- The user presses this from under a toy quadcopter to switch it on and off.
- Datum: the upper end of a guide tube in the shell, z = 0, up positive.
- Guide tube: bore 5.4 mm at the top, about 5.6 mm at the shell's outer face, which slopes gently and lies near z = −12 mm on the tube's axis.
- Above it: a tactile switch with a plunger 3.5 mm across, its tip at z = +1.6 mm. It works at 1.6 N after 0.3 mm.
- The switch must not be loaded at rest, and the button must not fall out.
- Dropped in from above before the circuit board closes the space.
- One per craft, 100,000 a year.

A loose pin with a collar does all of this: the collar rests on the tube's end and keeps the pin in, and the board above keeps it from leaving upward. The collar is 7 mm across and 1.2 mm thick, so 0.4 mm stays free under the plunger at rest.

The pin is 13.3 mm long and stands a little over 1 mm out of the shell. After the full stroke of 0.7 mm its middle is still proud of the sloping shell, so a finger can complete the press. It tapers from 5 mm to 4.8 mm for the mould and runs loosely in the tube; its end is rounded by 0.8 mm.

It is moulded in ABS. A core from the collar side leaves walls of about 1.2 mm and avoids sink marks. The core hole is 2.6 mm wide, so the 3.5 mm plunger still lands on solid material around it.

The part in build123d (millimetres):

```python
"""Power button."""

import functools
import math
from build123d import *

DRAFT = 1
RIB_DRAFT = 0.5
BUTTON_D = 5
BUTTON_SEAT = -9.2
BUTTON_END = -22.5
BUTTON_FLANGE = 1.2
UP = (Align.CENTER, Align.CENTER, Align.MIN)


def lean(height, angle=DRAFT):
    return abs(height) * math.tan(math.radians(angle))


def post(d, root, tip, draft=RIB_DRAFT):
    """A round boss or core pin, d across at its tip and thicker towards its root."""
    plane = Plane((0, 0, root), x_dir=(1, 0, 0), z_dir=(0, 0, tip - root))
    if not draft:
        return Solid.make_cylinder(d / 2, abs(tip - root), plane)
    return Solid.make_cone(d / 2 + lean(tip - root, draft), d / 2, abs(tip - root), plane)


@functools.cache
def make_power_button():
    with BuildPart() as button:
        add(post(BUTTON_D - 0.2, 0, BUTTON_END - BUTTON_SEAT))
        fillet(button.edges().sort_by(Axis.Z)[0], 0.8)
        Cylinder(BUTTON_D / 2 + 1, BUTTON_FLANGE, align=UP)
        add(post(2.4, BUTTON_FLANGE + 0.5, BUTTON_END - BUTTON_SEAT + 1.4), mode=Mode.SUBTRACT)
    return button.part


result = make_power_button()
```
